Cover the middle of the drive wheel, please: the screws there should be neither seen nor caught by anything. Sizes are from the wheel hub's outer face, outward positive.

The hub has a recess of 160.2, sunk 1.8, and in its floor six M5 threads on a circle of 144. Seven screw heads on a circle of 50 stand up to +2. A trim ring, 198 across and 8 thick with a bore of 125, goes on over your piece and takes the same six threads. Nothing may pass +11.

The cover turns with the wheel, at up to 175 rpm, and gets brushed by feet and rack legs. It comes off whenever the wheel does. Dry hall, 400 a year.

The ring can hold the cover, so the cover needs no screws of its own. A flange of 160 x 2 lies in the 1.8 recess and stands 0.2 proud, so the ring presses on it when its screws are tightened. Six 5.5 holes let those screws through. Ring and cover come off with one set of screws, which bares the wheel's own.

The raised part is 120 across, 2.5 clear of the ring's bore all round. It ends at +7.2, with a chamfered rim. From behind it is hollowed to 112 across and 5.5 deep, which leaves 1.7 over the screw heads, a face of 3.5 and a wall of 4 against kicks.

It is aluminium 6061-T6: a round blank, laser-cut from plate and turned on both sides. A yearly 400 is few for a press tool. Paint finishes it.

The model, in CadQuery:

```python
"""Hub cap. Its flange stands 0.2 out of the hub's recess, so that the ring's screws clamp it.
z = 0 is the flange's back, 1.8 under the hub's outer face; z points outward."""

import cadquery as cq

HUB_RING_PCD = 144
CAP_D = 120
CAP_H = 9
CAP_FLANGE = (160, 2)
CLEAR = {3: 3.4, 4: 4.5, 5: 5.5, 6: 6.6, 8: 9, 10: 11}  # ISO 273, medium

cap = (
    cq.Workplane("XY")
    .circle(CAP_FLANGE[0] / 2)
    .extrude(CAP_FLANGE[1])
    .union(cq.Workplane("XY").circle(CAP_D / 2).extrude(CAP_H))
    .faces(">Z")
    .edges()
    .chamfer(1)
    .cut(cq.Workplane("XY").circle((CAP_D - 8) / 2).extrude(CAP_H - 3.5))
    .cut(
        cq.Workplane("XY")
        .polarArray(HUB_RING_PCD / 2, 30, 360, 6)
        .circle(CLEAR[5] / 2)
        .extrude(CAP_H)
    )
)

result = cap
```
